The left wing panel of a survey drone needs its upper surface, from 282 to 1,400 mm off the centreline. The section there shrinks from 440 mm chord and 79 mm depth to 168 and 15 mm, on a given curved form. Behind the spar, ribs and webs below leave free fields up to about 80 mm wide, and air pulls on them with about 0.5 kPa at 4 g. An elevon 590 mm long fills the rear quarter from 800 mm outward. Openings are needed, in mm out from the centreline and forward of the root's trailing edge, for a 5 mm lamp at (1,196, 120), two 7 mm plugs at (382, 300) and (458, 300), and two 2.2 mm tip screws at (1,395.5, 48) and (1,395.5, 14). It lives in full sun; 200 a year, at low tooling cost.

At 200 a year a laid-up laminate would be lighter, but it takes hours of handwork for each skin. A vacuum-formed sheet takes minutes on one simple tool, so I accept the weight. ASA is chosen because it withstands sunlight, and paint covers it.

The finished wall is 0.8 mm. A strip 80 mm wide, held at both edges, sags about 0.5 mm under 0.5 kPa, which the airflow tolerates. The skin weighs roughly 0.2 kg.

It ends at the leading edge, where it meets the lower skin, so the form stays shallow and open. The router then trims it and cuts the openings. The elevon's bay is 593 mm long, for end clearance, and starts 5 mm ahead of the hinge line. Its corners are rounded at 3.2 mm so that no crack starts there. The tip screws get 2.6 mm holes.

CAD program (build123d, mm):

```python
"""Left upper skin."""

import math
from bisect import bisect
from functools import cache
from build123d import *

JOINT = 280
SEAM = 2
TIP = 1400
HALF_SPAN = 1600
ROOT = JOINT + SEAM
SKIN = 0.8
STRAIGHT = 800  # from here to the tip cap the panel is a straight taper
REFLEX = 0.9  # share of the chord at which the mean line dips under it
WING_ROWS = [
    (0, 612, -100, 231, 198, 114, 13),
    (70, 584, -91, 232, 198, 111, 13),
    (140, 531, -67, 234, 198, 104, 12),
    (210, 480, -35, 236, 199, 93, 10),
    (JOINT, 440, 0, 237, 200, 79, 9),
    (380, 401, 37, 237, 204, 59, 7),
    (480, 371, 57, 235, 209, 44, 6),
    (620, 330, 62, 229, 212, 31, 4),
    (STRAIGHT, 276, 40, 219, 211, 24, 3),
    (TIP, 96, -72, 184, 192, 15, 1),
    (1520, 55, -94, 177, 187, 12, 1),
    (1575, 14, -104, 175, 184, 8, 0),
    (HALF_SPAN, -30, -108, 177, 182, 4, 0),
]
SPANS, *COLUMNS = zip(*WING_ROWS)
TIP_SCREWS = [(TIP - 4.5, 48), (TIP - 4.5, 14)]
ELEVON_SHARE = 0.25
ELEVON_L = 590
ELEVON_GAP = 1
SHROUD = 5
LINK = 185
SERVO_Y = 60
SERVO_BAY = (LINK - 21, SERVO_Y - 9)
SERVO_WINDOW = (54, 38)
LAMP_AT, LAMP_HOLE, PLUG_HOLE = (1196, 120), 6, 7
PLUGS = [(382, 300), (-382, 300), (-458, 300)]
M2_HOLE = 2.4


@cache
def slopes(column):
    """Slopes of a spline through one column of the rows: level on the centreline, straight along the elevon."""
    gaps = [b - a for a, b in zip(SPANS, SPANS[1:])]
    rates = [(b - a) / gap for a, b, gap in zip(column, column[1:], gaps)]
    out, straight = [0, *rates[1:], 1.3 * rates[-1]], SPANS.index(STRAIGHT)
    out[straight + 1] = rates[straight]
    for k in [k for k in range(1, len(gaps)) if k - straight not in (0, 1)] * 30:
        out[k] = (gaps[k] * (3 * rates[k - 1] - out[k - 1]) + gaps[k - 1] * (3 * rates[k] - out[k + 1])) / (2 * (gaps[k - 1] + gaps[k]))
    return out


@cache
def station(x):
    """The row at any x."""
    k = min(bisect(SPANS, abs(x)), len(SPANS) - 1) - 1
    gap = SPANS[k + 1] - SPANS[k]
    t = (abs(x) - SPANS[k]) / gap
    return [c[k] + t * t * (3 - 2 * t) * (c[k + 1] - c[k]) + gap * t * (1 - t) * ((1 - t) * slopes(c)[k] - t * slopes(c)[k + 1]) for c in COLUMNS]


def half_thickness(s):
    """The NACA four-digit form at the share s of the chord, for a thickness of 1."""
    return 5 * (0.2969 * math.sqrt(s) - 0.126 * s - 0.3516 * s**2 + 0.2843 * s**3 - 0.1036 * s**4)


def foil(x, u):
    """A point of the skins' inner face; u is 0 at the leading edge, and 1 or -1 at the trailing edge above or below."""
    y0, y1, z0, z1, thick, camber = station(x)
    s = u * u
    mean = camber * 7 * s * (1 - s) * (1 - s / REFLEX)
    return y0 + (y1 - y0) * s, z0 + (z1 - z0) * s + mean + math.copysign(thick * half_thickness(s), u)


def skin_point(x, u, lift=0.0):
    """The same point, lifted outward square to the skin and kept in its section; the trailing edge is trimmed upright."""
    (y, z), (yu, zu), (yv, zv), (yx, zx) = foil(x, u), foil(x, min(u + 1e-5, 1)), foil(x, max(u - 1e-5, -1)), foil(x + 0.01, u)
    run = math.hypot(yu - yv, zu - zv)
    ny, nz = (zu - zv) / run, (yv - yu) / run
    lift *= math.hypot(1, ((yx - y) * ny + (zx - z) * nz) / 0.01)
    return x, y + lift * ny * (1 - u**6), z + lift * nz


def share(x, y, side, lift=0.0):
    """The u of the place above (side 1) or below (side -1) a point of the plan."""
    low, high = 0.0, 1.0
    for _ in range(26):
        mid = (low + high) / 2
        low, high = (mid, high) if skin_point(x, side * mid, lift)[1] > y else (low, mid)
    return side * low


def height(x, y, side, lift=0.0):
    return skin_point(x, share(x, y, side, lift), lift)[2]


def steps(first, last, count):
    return [first + (last - first) * k / count for k in range(count + 1)]


def stations(x0, x1):
    return steps(x0, x1, min(max(round(abs(x1 - x0) / 12), 6), 60))


def curve(points):
    return Edge.make_spline([Vector(p) for p in points], parameters=list(range(len(points))))


def strip(one, other):
    """The closed outline between two rows of points."""
    return Wire([curve(one), Edge.make_line(one[-1], other[-1]), curve(other[::-1]), Edge.make_line(other[0], one[0])])


@cache
def layer(x0, x1, side, inner, outer, u0=0.0, u1=1.0):
    """The upper or lower skin between two lifts."""
    us = [side * u for u in steps(u0, u1, 24)]
    return Solid.make_loft([strip(*([skin_point(x, u, lift) for u in us] for lift in (outer, inner))) for x in stations(x0, x1)])


def middle(x, y):
    return (height(x, y, 1) + height(x, y, -1)) / 2


def hinge_point(x):
    y = station(x)[1] + ELEVON_SHARE * (station(x)[0] - station(x)[1])
    return Vector(x, y, middle(x, y))


SKY = 400
HINGE_WAY = (hinge_point(TIP) - hinge_point(STRAIGHT)).normalized()
HINGE = Location(Plane(hinge_point(STRAIGHT), x_dir=HINGE_WAY, z_dir=HINGE_WAY.cross(Vector(0, 1, 0.025))))  # x outboard on the hinge, y forward in the wing


def panel_skin(side, holes):
    """The right panel's upper or lower skin, with round holes (x, y, diameter)."""
    plan_of_hinge = Pos(HINGE.position.X, HINGE.position.Y) * Rot(0, 0, math.degrees(math.atan2(HINGE_WAY.Y, HINGE_WAY.X)))
    with BuildPart() as skin:
        add(layer(ROOT, TIP, side, 0, SKIN))
        with BuildSketch():
            with Locations(plan_of_hinge):
                with Locations((ELEVON_L / 2, SHROUD)):
                    RectangleRounded(ELEVON_L + 3 * ELEVON_GAP, 100, 3.2, align=(Align.CENTER, Align.MAX))
                if side < 0:
                    with Locations(SERVO_BAY):
                        RectangleRounded(SERVO_WINDOW[0] + 1, SERVO_WINDOW[1], 3)
            for x, y, d in [*holes, *[(*p, M2_HOLE + 0.2) for p in TIP_SCREWS]]:
                with Locations((abs(x), y)):
                    Circle(d / 2)
        extrude(amount=SKY, mode=Mode.SUBTRACT)
    return skin.part


piece = panel_skin(1, [(*LAMP_AT, LAMP_HOLE), *[(x, y, PLUG_HOLE) for x, y in PLUGS if x < 0]])

with BuildPart() as image:
    add(piece.mirror(Plane.YZ))

result = image.part
```
